The upper half of a toy truck's chassis closes over axles and drive unit, and the child screws the bodywork to it. Origin: middle plane, rear wheels' axis, floor (x, y, z in mm).

- Joint with the lower half at z 24. Its bosses, 5.3 across at the joint, at (±16, 74.5) and (±16, 96) take 2.6 × 8 steel screws with 4.9 heads. So do its lugs at (±29.6, 27.5).
- Half-bearings: front axle of 4 at y 81, and the lengthwise shaft at x 0 that drives it; their 13 mm bevel gears push outwards, with backs at x 8 and y 73 and a 7.2 journal behind each; rear hubs of 14.2, x 26.8 to 35.5, with 16.6 × 1.4 inner flanges.
- Drive unit, slid in from behind: 49 wide, but 44.8 from y 46.8 to its front end at y 67; top at z 44. A finger must reach the switch in its left side, y 34 to 38, z 32.
- Three plastic screws, 8 diameter, 2.5 pitch, clamp the bodywork onto seats at z 55: x 0, y −12.5, 28 and 109.
- Make 100,000 yearly.

Three jobs shape this half: it closes the bearings, roofs the drive unit and holds the child's screws. It is an ABS moulding that parts through the axles, so the bearings need no side cores.

The rearmost body screw, at y −12.5, lies behind the arms that carry the wheels. The roof therefore runs on as a platform to y −22, and two ribs, 7 mm high, stiffen it from above.

Three posts rise to z 55 as nuts. Each has three ridges of 110°, stepped by a third of the pitch. Core and cavity meet in them, so no unscrewing core is needed.

The steel screws' heads sink in wells to 1.6 mm above the joint, which lets an 8 mm screw do. Rings under the wells slip over the lower bosses and centre the halves. A window of 13.5 × 14 mm in the left arm opens the way to the switch.

CAD program (FreeCAD, mm):

```python
"""Chassis top."""

from math import radians, sqrt, tan
import FreeCAD as App
import Part
from FreeCAD import Vector

DRAFT, FINE = 1, 0.5  # degrees, on walls and on ribs and bores
THIN = 1.6
RIB = 1.4
PLAY = 0.2
THREAD_ROOT = 6
PITCH = 2.5
SCREW_HOLE = 8.4
NUT_D, NUT_DEPTH, NUT_SPAN = 12, 2.2, (-2.9, 0.5)
NUT_ARC = 110
TAP_HOLE = 2.9
BOSS_D = 5.4
WELL_D = 5.6
WHEEL_D, TYRE_W, TRACK, WHEELBASE = 48, 21, 76, 81
AXLE_Z = WHEEL_D / 2
DISH_DEPTH = 4
SOCKET_L = 7
AXLE_D = 4
STUB_D = 14.2
STUB_FLANGE = (16.6, 1.4)
STUB_L = 16.1
SEAT = TYRE_W / 2 - DISH_DEPTH
SLEEVE_X = TRACK / 2 + SEAT - THIN
BOX_X = 24.5
BOX_Y = (-27.3, 67)
BOX_Z = (8.5, 44)
NOSE_X = 22.4
NOSE_Y = 46.8
BEVEL_D = 13
BEVEL_Z = (-4.4, -6.9, -8)
JOURNAL_D = 7.2
BEVEL_HUB = 3
CHASSIS_Y, CHASSIS_Z, PLATFORM_Y, NUT_Z = (47, 117), (6.6, 46), -22, 55
CHASSIS_ROOM = (BOX_Z[0] - 0.15, BOX_Z[1] + 0.15)
FORK_X, FORK_Y, HOUSING_D = 26.6, -10, 19.4  # two arms beside the module carry the rear wheels
LUG_SCREW, SWITCH_WINDOW = (29.6, 27.5), ((30.5, 44), 38)  # the screw's lug stands clear of the tread of the stretched rear tyre
BULKHEAD_YS = (BOX_Y[1] + PLAY, WHEELBASE + BEVEL_Z[2] - THIN)
CHASSIS_SCREWS = [(x, y) for x in (-16, 16) for y in (74.5, 96)]
SPINE_X, SPINE_Y, SPINE_Z = 12.7, (-20, 66), 53  # two ribs stiffen the platform
BODY_NUT_YS = (-12.5, 28)
CAB_NUT_Y = 109

X, Y, Z = Vector(1, 0, 0), Vector(0, 1, 0), Vector(0, 0, 1)


def around(middle, width):
    return middle - width / 2, middle + width / 2


def polygon(points):
    """A closed wire through the points."""
    points = [Vector(*p) for p in points]
    return Part.makePolygon(points + points[:1])


def rectangle(x0, x1, y0, y1, z, corner=0):
    """A level rectangular wire, with rounded corners if corner is a radius."""
    if corner <= 0:
        return polygon([(x0, y0, z), (x1, y0, z), (x1, y1, z), (x0, y1, z)])
    centres = [
        (x1 - corner, y1 - corner),
        (x0 + corner, y1 - corner),
        (x0 + corner, y0 + corner),
        (x1 - corner, y0 + corner),
    ]
    arcs = [
        Part.makeCircle(corner, Vector(x, y, z), Z, 90 * k, 90 * k + 90)
        for k, (x, y) in enumerate(centres)
    ]
    edges = []
    for arc, following in zip(arcs, arcs[1:] + arcs[:1]):
        edges += [arc, Part.makeLine(arc.Vertexes[-1].Point, following.Vertexes[0].Point)]
    return Part.Wire(edges)


def block(xs, ys, zs, taper=FINE, corner=0):
    """A drafted box; one number for xs or ys is a half width."""
    (x0, x1), (y0, y1) = (v if isinstance(v, tuple) else (-v, v) for v in (xs, ys))
    d = abs(zs[1] - zs[0]) * tan(radians(taper))
    start = rectangle(x0, x1, y0, y1, zs[0], corner)
    end = rectangle(x0 + d, x1 - d, y0 + d, y1 - d, zs[1], corner - d)
    return Part.makeLoft([start, end], True, True)


def posts(d, span, places, taper=FINE):
    """Round posts that narrow towards the span's end."""
    height = abs(span[1] - span[0])
    direction = Vector(0, 0, span[1] - span[0])
    bases = [Vector(x, y, span[0]) for x, y in places]
    if taper == 0:
        return [Part.makeCylinder(d / 2, height, base, direction) for base in bases]
    end_r = d / 2 - height * tan(radians(taper))
    return [Part.makeCone(d / 2, end_r, height, base, direction) for base in bases]


def fork_plan(rear, z, inset):
    fork_x = FORK_X - inset
    tip = FORK_X + NOSE_Y - 0.9 - inset * sqrt(2)  # where the two bevelled shoulders would meet
    return polygon([
        (-fork_x, rear + inset, z),
        (fork_x, rear + inset, z),
        (fork_x, tip - fork_x, z),
        (0, tip, z),
        (-fork_x, tip - fork_x, z),
    ])


def chassis_body(rear, end, inset=0):
    """The wide fork and the narrower front, from the axles' height to end."""
    end_inset = inset + (end - AXLE_Z) * tan(radians(DRAFT))
    fork = Part.makeLoft(
        [fork_plan(rear, AXLE_Z, inset), fork_plan(rear, end, end_inset)], True, True
    )
    front = block(BOX_X - inset, (0, CHASSIS_Y[1] - inset), (AXLE_Z, end), DRAFT, 5 - inset)
    return fork.fuse(front).removeSplitter()


def nut_ridges(arc=NUT_ARC):
    """A nut that straight cores can form; its first ridge lies at +x on z = 0."""
    r0, r1 = THREAD_ROOT / 2 + 0.15, SCREW_HOLE / 2 + 0.3
    h0, h1 = (0.45 + (r - THREAD_ROOT / 2) * tan(radians(30)) - 0.13 for r in (r0, r1))
    path = Part.Wire(Part.makeHelix(PITCH, PITCH * arc / 360, r0))
    profile = polygon([(r0, 0, -h0), (r1, 0, -h1), (r1, 0, h1), (r0, 0, h0)])
    ridge = path.makePipeShell([profile], True, True)
    ridge = ridge.rotated(Vector(), Z, -arc / 2).translated(Vector(0, 0, -PITCH * arc / 720))
    room = Part.makeBox(12, 12, NUT_SPAN[1] - NUT_SPAN[0], Vector(-6, -6, NUT_SPAN[0]))
    return [
        ridge.rotated(Vector(), Z, -120 * k).translated(Vector(0, 0, -k * PITCH / 3)).common(room)
        for k in range(3)
    ]


top, ceiling = CHASSIS_Z[1], CHASSIS_ROOM[1]
root, thrust = (top + ceiling) / 2, -BEVEL_Z[2]

# A tray from the axles' height to the top, open at the back for the module
shell = chassis_body(FORK_Y, top).cut(chassis_body(PLATFORM_Y - 5, ceiling, THIN + 0.1))

# A wall takes each bevel gear's thrust
for half, y in zip((BOX_X - 1, thrust + 1), BULKHEAD_YS):
    shell = shell.fuse(block(half, (y, y + THIN), (root, AXLE_Z)))
shell = shell.fuse(
    block((thrust, thrust + THIN), (BULKHEAD_YS[1], WHEELBASE + BEVEL_D / 2), (root, AXLE_Z))
)
axle = Vector(0, WHEELBASE, AXLE_Z)
journal_r = (JOURNAL_D + PLAY) / 2
shell = shell.cut(Part.makeCylinder(journal_r, WHEELBASE - BOX_Y[1], axle, -Y))
shell = shell.cut(Part.makeCylinder(journal_r, thrust + BEVEL_HUB, axle, X))
shell = shell.cut(Part.makeCylinder((AXLE_D + PLAY) / 2, 60, axle - X * 30, X))

# Housings of the rear hubs
housing = Part.makeCylinder(
    HOUSING_D / 2, SLEEVE_X - FORK_X + 1, Vector(FORK_X - 1, 0, AXLE_Z), X
).common(block(SLEEVE_X - SOCKET_L - 2 * PLAY, HOUSING_D, (AXLE_Z, top)))
shell = shell.fuse(housing).fuse(housing.mirror(Vector(), X))

# Half of each rear hub's bearing and of the groove for its flange
(flange_d, flange_t), back = STUB_FLANGE, SLEEVE_X - STUB_L
hub = Vector(0, 0, AXLE_Z)
bearing = (
    Part.makeCylinder((STUB_D + PLAY) / 2, SLEEVE_X, hub, X)
    .fuse(Part.makeCylinder((flange_d + 2 * PLAY) / 2, back + flange_t + PLAY, hub, X))
    .common(block((back - 0.3, SLEEVE_X), HOUSING_D, (AXLE_Z, top)))
)
shell = shell.cut(bearing).cut(bearing.mirror(Vector(), X))

# Platform
platform = block(NOSE_X - PLAY, (PLATFORM_Y, FORK_Y + 4), (ceiling, top), taper=0, corner=2)
shell = shell.fuse(platform)

# Fork lugs
lug_x, lug_y = LUG_SCREW
lug_x0, lug_x1 = FORK_X - 1, lug_x + BOSS_D / 2
lug = block((lug_x0, lug_x1), around(lug_y, BOSS_D + PLAY), (AXLE_Z, AXLE_Z + THIN), corner=0.5)
shell = shell.fuse(lug).fuse(lug.mirror(Vector(), X))

# Switch window and the lugs' screw holes
shell = shell.cut(block((-FORK_X - 1, -NOSE_X - 1), SWITCH_WINDOW[0], (AXLE_Z, SWITCH_WINDOW[1]), taper=2))
shell = shell.cut(posts(TAP_HOLE, (AXLE_Z, AXLE_Z + THIN), [(-lug_x, lug_y), (lug_x, lug_y)], 0))

# Spine ribs
for x in (-SPINE_X, SPINE_X):
    shell = shell.fuse(block(around(x, THIN), SPINE_Y, (top - 1, SPINE_Z)))

# Wells that sink the heads of the steel screws down to the seam
shell = (
    shell.fuse(posts(WELL_D + 2 * RIB + 0.4, (top - 1, AXLE_Z), CHASSIS_SCREWS))
    .cut(posts(WELL_D + 0.4, (top, AXLE_Z + THIN), CHASSIS_SCREWS))
    .cut(posts(TAP_HOLE, (AXLE_Z, top), CHASSIS_SCREWS, 0))
)

# rings that centre on the base's bosses
for x, y in CHASSIS_SCREWS:
    ring = posts(BOSS_D + 2 * RIB, (AXLE_Z, AXLE_Z - THIN), [(x, y)])[0].cut(
        posts(BOSS_D + 0.15, (AXLE_Z - THIN, AXLE_Z), [(x, y)])
    )
    shell = shell.fuse(ring)

# Nuts for the body and the cab
nuts = [(0, y) for y in (*BODY_NUT_YS, CAB_NUT_Y)]
shell = shell.fuse(posts(NUT_D + 0.2, (top - 1, NUT_Z), nuts))
shell = shell.cut(posts(SCREW_HOLE + 0.2, (ceiling, NUT_Z), nuts)).removeSplitter()
ridges = nut_ridges()
for x, y in nuts:
    for ridge in ridges:
        shell = shell.fuse(ridge.translated(Vector(x, y, NUT_Z - NUT_DEPTH)))

result = shell.removeSplitter()
Part.show(result)
```
